Please take the rear shell of the robot's head. It closes the head round the neck, carries the speaker and lets the wires out. Datum: the head's centre on the seam with the face shell, 58 wide and 42.6 high there; z up.

Four 2.3 × 10 tapping screws at x = ±11, z = ±14.8 go forward into the face shell. On the way they clamp a reflector plate, pegged to the face shell, whose back is 8.8 ahead of the seam; it has 4.4 mm spigots, 1 long, round the screws. Screw tips should end 16.5 ahead.

The neck is a vertical 9 mm spigot on the seam, with a flange at z = −17.6 and a 9 × 1.5 O-ring below it. A lug 3 wide points back 10 from its axis, z = −17.4 to −13.1; the head should stop against it after 35° or more each way.

The speaker is 20 mm across. Four 1 mm wires, with their plug on, leave at the right. Ears and crest have 3.19 mm six-sided pegs that reach in to x = ±25.7 and z = 18: 4 behind the seam at z = −4, and 9 behind it on top. 100,000 a year.

The clamped plate lies ahead of the seam, so this shell has to reach into the other one. Four 7 mm tubes run forward 8.8 past the seam and press on the reflector. Recesses 1 mm deep in their ends take its spigots, which aligns the two shells. The screw heads sink deep inside from behind, so 10 mm screws are long enough.

The two lower tubes do a second job: the neck's lug meets them at 37.7° each way, and no separate stops are needed.

The body is ABS, 20.3 deep, with 1.3 walls. Half the neck's bearing is moulded in, with a 9.2 bore and an 11.5 groove that squeezes the O-ring by 0.25.

A ring seats the speaker 17.5 behind the seam, in front of a grille of thirteen 2.5 mm holes. The wires leave by a slot 2.8 high that is open to the seam, so the lead is laid in with its plug already fitted. Local pads deepen the peg holes beyond the wall.

The part in build123d (millimetres):

```python
"""Head back."""

import functools
import math
from build123d import *

WALL = 1.3
RIB = 1.1  # at its tip
DRAFT = math.tan(math.radians(1))
RIB_DRAFT = math.tan(math.radians(0.7))
FIT_DRAFT = math.tan(math.radians(0.6))  # of holes, and of what fits them
PLAY = 0.2
CLEARANCE = 2.5
COUNTERBORE = 4.8
BOSS, TUBE = 4.4, 7.0  # of the reflector's spigot, and round a sunk head
NEST, NEST_D = 1, BOSS + 0.15  # the reflector's spigot enters the tube, and so places this shell
PEG = 3.0
HEAD_X = 29
HEAD_Z = 21.3
SKULL_DEPTH = 21
HEAD_FULLNESS = 3
HEAD_CROWN = 3.3
HEAD_SCREWS = [(x, z) for x in (-11, 11) for z in (-14.8, 14.8)]
VISOR_FLANGE, PLATE = 10, 1.2  # depth ahead of the seam
HEAD_LEAD = (-22.4, 9.6, -9.5)
SPIGOT = 9
NECK_EYE_TOP = -17.7
NECK_CORD = 1.5
NECK_SQUEEZE = 0.25
NECK_GLAND = 1.8
PEG_DEPTH = 3.3  # of the pegs' tips inside HEAD_X and HEAD_Z
EAR_Z = -4
EAR_PEG_Y = 4
CREST_PEG_Y = 9
SPEAKER_D, SPEAKER_AT = 20, 17.5
SIDE = Plane.YZ  # u = y, v = z, level = x
PLAN = Plane.XY  # u = x, v = y, level = z
BACK = Plane((0, 0, 0), (-1, 0, 0), (0, 1, 0))  # u = -x, v = z, level = y


def step(point, length, angle):
    return point[0] + length * math.cos(math.radians(angle)), point[1] + length * math.sin(math.radians(angle))


def bearing(a, b):
    return math.degrees(math.atan2(b[1] - a[1], b[0] - a[0]))


def rect(u0, u1, v0, v1, r=0):
    return [(u0, v0, r), (u1, v0, r), (u1, v1, r), (u0, v1, r)]


def outline(corners, inset=0.0):
    """A closed line through corners (u, v) or (u, v, radius), moved inward by inset: one size, or one for each edge."""
    points = [Vector(*c[:2]) for c in corners]
    insets = inset if isinstance(inset, list) else [inset] * len(points)
    ways = [(b - a).normalized() for a, b in zip(points, points[1:] + points[:1])]
    hand = math.copysign(1, sum(a.cross(b).Z for a, b in zip(points, points[1:] + points[:1])))
    ends = []
    for k, corner in enumerate(corners):
        before, after = ways[k - 1], ways[k]
        bend = before.cross(after).Z * hand
        point = points[k] + (after * insets[k - 1] - before * insets[k]) / bend
        if len(corner) < 3 or not corner[2]:
            ends.append([point])
            continue
        radius = max(corner[2] - math.copysign(1, bend) * min(insets[k - 1], insets[k]), 0.3)
        half = math.radians(before.get_angle(after)) / 2
        run = radius * math.tan(half)
        ends.append([point - before * run, point + (after - before).normalized() * radius * (1 / math.cos(half) - 1), point + after * run])
    edges = []
    for here, there in zip(ends, ends[1:] + ends[:1]):
        edges += [Edge.make_three_point_arc(*here)] if len(here) == 3 else []
        edges.append(Edge.make_line(here[-1], there[0]))
    return Wire(edges)


def oval(half_u, half_v, fullness, at=(0, 0)):
    """A closed curve between an ellipse (fullness 2) and a rectangle."""
    points = []
    for k in range(32):
        c, s = math.cos(k * math.pi / 16), math.sin(k * math.pi / 16)
        r = (abs(c) ** fullness + abs(s) ** fullness) ** (-1 / fullness)
        points.append(Vector(at[0] + half_u * r * c, at[1] + half_v * r * s))
    return Wire([Edge.make_spline(points, periodic=True, parameters=list(range(33)))])


def block(plane, corners, *levels):
    """A ruled loft of one outline through (level, inset) pairs."""
    return Solid.make_loft([plane.offset(w) * outline(corners, inset) for w, inset in levels], ruled=True)


def slab(plane, corners, w0, w1, inset=0.0):
    return Solid.extrude(Face(plane.offset(w0) * outline(corners, inset)), plane.z_dir * (w1 - w0))


def drafted(plane, corners, wide, narrow, inset=0.0, draft=DRAFT):
    """An extrusion that has its outline at the level wide, and draft towards the level narrow."""
    return block(plane, corners, (wide, inset), (narrow, inset + draft * abs(narrow - wide)))


def ring(plane, at, profile):
    """A revolve of (radius, level) points about the plane's normal through at."""
    face = Face(Wire.make_polygon([plane.from_local_coords((at[0] + r, at[1], w)) for r, w in profile]))
    return Solid.revolve(face, 360, Axis(plane.from_local_coords(at), plane.z_dir))


def turned(plane, at, *levels):
    """A round solid through (level, diameter) pairs."""
    return ring(plane, at, [(0, levels[0][0]), *((d / 2, w) for w, d in levels), (0, levels[-1][0])])


def rod(plane, at, w0, w1, d):
    return turned(plane, at, (w0, d), (w1, d))


def post(plane, at, root, tip, d):
    """A boss or a cored hole, d across at its tip, with draft."""
    return turned(plane, at, (root, d + 2 * RIB_DRAFT * abs(tip - root)), (tip, d))


def rib(plane, a, b, root, tip, thick=RIB):
    way = bearing(a, b)
    corners = [step(a, thick / 2, way - 90), step(b, thick / 2, way - 90), step(b, thick / 2, way + 90), step(a, thick / 2, way + 90)]
    return block(plane, corners, (root, -RIB_DRAFT * abs(tip - root)), (tip, 0))


def sunk(plane, at, face, seat, through):
    """The hole for a screw whose head is sunk from face to seat."""
    return turned(plane, at, (face, COUNTERBORE + 2 * RIB_DRAFT * abs(seat - face)), (seat, COUNTERBORE), (seat, CLEARANCE), (through, CLEARANCE))


def bore(plane, at, mouth, floor, d, draft=0.0):
    """A hole for a pin or peg, d across behind its lead-in."""
    lead = math.copysign(0.3, floor - mouth)
    return turned(plane, at, (mouth - lead / 30, d + 0.6), (mouth + lead, d), (floor, d - 2 * draft * abs(floor - mouth - lead)))


def nest(plane, at, mouth, floor):
    """The recess in a tube's end that takes the reflector's spigot."""
    return bore(plane, at, mouth, floor, NEST_D)


def pod_rows(half_u, half_v, depth, crown, grow=0.0, top=0.25, past=0.0):
    """Rows (level, half width, half height, share of the full size) of a body that closes over depth, with draft,
    to a flat of top x its size. crown: how square its profile is; past: how far it runs on behind its plane."""
    rows, last = [], math.atan2((1 - top**crown) ** (1 / crown), top)
    for k in range(11):
        c, s = math.cos(last * k / 10), math.sin(last * k / 10)
        r = (c**crown + s**crown) ** (-1 / crown)
        w = (depth + grow + past) * r * s - past
        rows.append((w, *((half + grow - DRAFT * w) * r * c for half in (half_u, half_v)), r * c))
    return rows


def pod(plane, at, half_u, half_v, depth, fullness, crown, grow=0.0, top=0.25, drift=0.0, past=0.0):
    """A rounded half shell's body, lofted through ovals; drift: how far its top lies along v."""
    return Solid.make_loft([plane.offset(w) * oval(u, v, fullness, (at[0], at[1] + drift * (1 - share))) for w, u, v, share in pod_rows(half_u, half_v, depth, crown, grow, top, past)])


O = (0, 0)


@functools.cache
def skull_body(grow=0.0, past=0.0):
    return pod(BACK, O, HEAD_X, HEAD_Z, SKULL_DEPTH, HEAD_FULLNESS, HEAD_CROWN, grow, 0.5, past=past)


def neck_eye(plane):
    """Half of the pad that turns on the neck's spigot."""
    return drafted(plane, rect(-7.4, 7.4, -HEAD_Z - 1, NECK_EYE_TOP + 0.15), 15, 0, draft=FIT_DRAFT)


def peg_pads(plane):
    """They give the holes for ears and crest their depth."""
    ears = [rect(*sorted((side * (HEAD_X - PEG_DEPTH), side * (HEAD_X + 1))), EAR_Z - 2.8, EAR_Z + 2.8) for side in (1, -1)]
    return [drafted(plane, corners, 16, 0.3, draft=FIT_DRAFT) for corners in (*ears, rect(-2.8, 2.8, HEAD_Z - PEG_DEPTH, HEAD_Z + 1))]


def head_lead_slot():
    """Open to the seam under the right ear, so that the lead is laid in with its plug on."""
    z = HEAD_LEAD[2]
    return drafted(BACK, rect(22, HEAD_X + 1, z - 1.4, z + 1.4), -1, 14.6, draft=FIT_DRAFT)


def neck_hole():
    floor, gland = NECK_EYE_TOP - NECK_GLAND, SPIGOT + 2 * (NECK_CORD - NECK_SQUEEZE)
    return turned(PLAN, O, (-HEAD_Z - 1, SPIGOT + PLAY), (floor - 0.1, SPIGOT + PLAY), (floor, gland), (NECK_EYE_TOP + 1, gland))


def peg_holes(way):
    """For the ears and the crest, in the front (way -1) or back (1) shell."""
    ears = [rod(SIDE, (way * EAR_PEG_Y, EAR_Z), side * (HEAD_X - PEG_DEPTH - 0.6), side * (HEAD_X + 1), PEG) for side in (1, -1)]
    return [*ears, rod(PLAN, (0, way * CREST_PEG_Y), HEAD_Z - PEG_DEPTH - 0.6, HEAD_Z + 1, PEG)]


def head_screw_holes():
    floor = PLATE + NEST - VISOR_FLANGE
    return [sunk(BACK, at, SKULL_DEPTH + 1, floor + WALL, floor) for at in HEAD_SCREWS]


with BuildPart() as shell:
    add(skull_body())
    add(skull_body(-WALL, 1), mode=Mode.SUBTRACT)
    ties = [rib(BACK, (x, z * 1.1), (x, z * 1.5), SKULL_DEPTH, 0.3, 4.4) for x, z in HEAD_SCREWS]
    seat = ring(BACK, O, [(SPEAKER_D / 2 - 1.8, SKULL_DEPTH), (SPEAKER_D / 2 - 1.8, SPEAKER_AT), (SPEAKER_D / 2 + 0.1, SPEAKER_AT), (SPEAKER_D / 2 + 0.1, SPEAKER_AT - 1.8), (SPEAKER_D / 2 + 1.2, SPEAKER_AT - 1.8), (SPEAKER_D / 2 + 1.3, SKULL_DEPTH)])
    within = skull_body(-WALL / 2) + slab(BACK, rect(-16, 16, -19, 19), 0, -VISOR_FLANGE)
    tubes = [post(BACK, at, SKULL_DEPTH, PLATE - VISOR_FLANGE, TUBE) + tie for at, tie in zip(HEAD_SCREWS, ties)]
    add([part & within for part in (*tubes, seat)] + [part & skull_body(-WALL / 2) for part in (neck_eye(BACK), *peg_pads(BACK))])
    grille = [O, *(step(O, 3.7, 60 * k) for k in range(6)), *(step(O, 6.5, 30 + 60 * k) for k in range(6))]
    add([neck_hole(), *peg_holes(1), *head_screw_holes(), *(nest(BACK, at, PLATE - VISOR_FLANGE, PLATE + NEST - VISOR_FLANGE) for at in HEAD_SCREWS), head_lead_slot(),
         *(rod(BACK, at, SPEAKER_AT, SKULL_DEPTH + 1, 2.5) for at in grille)], mode=Mode.SUBTRACT)

result = shell.part
```
